A sheet-metal weather cap covers the bolted lid of an outdoor transformer tank. It may have no fastener that the public can reach, so its rear edge has to be held by sliding it into place. Please design the holder on the tank's rear wall. Each tank has three, at x = -280, 0 and 280 mm from its centre, which makes 3,600 a year.

The cap's lower rear edge is folded forward into a level flange of 2.5 mm sheet. Its underside lies 815 mm above the tank's base. Measured from the wall's outer face, the flange begins at 6 mm and the inside of the cap's back is at 21.5 mm. The cap comes on from behind, over the last 40 mm, and is then bolted at its front from inside a locked compartment.

The holder must carry the flange and keep it from being lifted. When the hood is thrown back it rests on the cap; allow 200 N on any one holder.

The flange must be carried from below, held from above and free to slide in from behind. A flat fork does all three: 4 mm S235, laser-cut, standing upright on the wall with its slot open to the rear.

The slot is 4 mm high for the 2.5 mm flange, which leaves 1.5 mm for paint and for errors between three forks. Its mouth is chamfered out to 10 mm, so the flange finds all three while the cap is pushed forward. The slot's root is 5 mm from the wall, 1 mm short of the flange's edge. The fork reaches out 18 mm, so it overlaps the flange by 12 mm and stays 3.5 mm clear of the cap's back.

Each arm is 16 mm high. With 200 N acting 10 mm from the root, the lower one bends at 200 x 10 / (4 x 16² / 6) = 12 MPa. The fork therefore needs no bend or rib.

CAD program (build123d, mm):

```python
"""Cap fork. Carries the cap's back and holds it down.

y = 0 is the wall's outer face; z = 0 is the middle of the slot, 817 mm above the tank's base.
"""

from build123d import *

FORK_T = 4
FORK_H = 36
FORK_L = 18
FORK_ROOT = 5
FORK_SLOT = 4

with BuildPart() as fork:
    with BuildSketch(Plane.YZ) as outline:
        Rectangle(FORK_L, FORK_H, align=(Align.MIN, Align.CENTER))
        with Locations((FORK_ROOT, 0)):
            Rectangle(FORK_L, FORK_SLOT, align=(Align.MIN, Align.CENTER), mode=Mode.SUBTRACT)
        chamfer(outline.vertices().group_by(Axis.X)[-1], 3)
    extrude(amount=FORK_T / 2, both=True)

result = fork.part
```
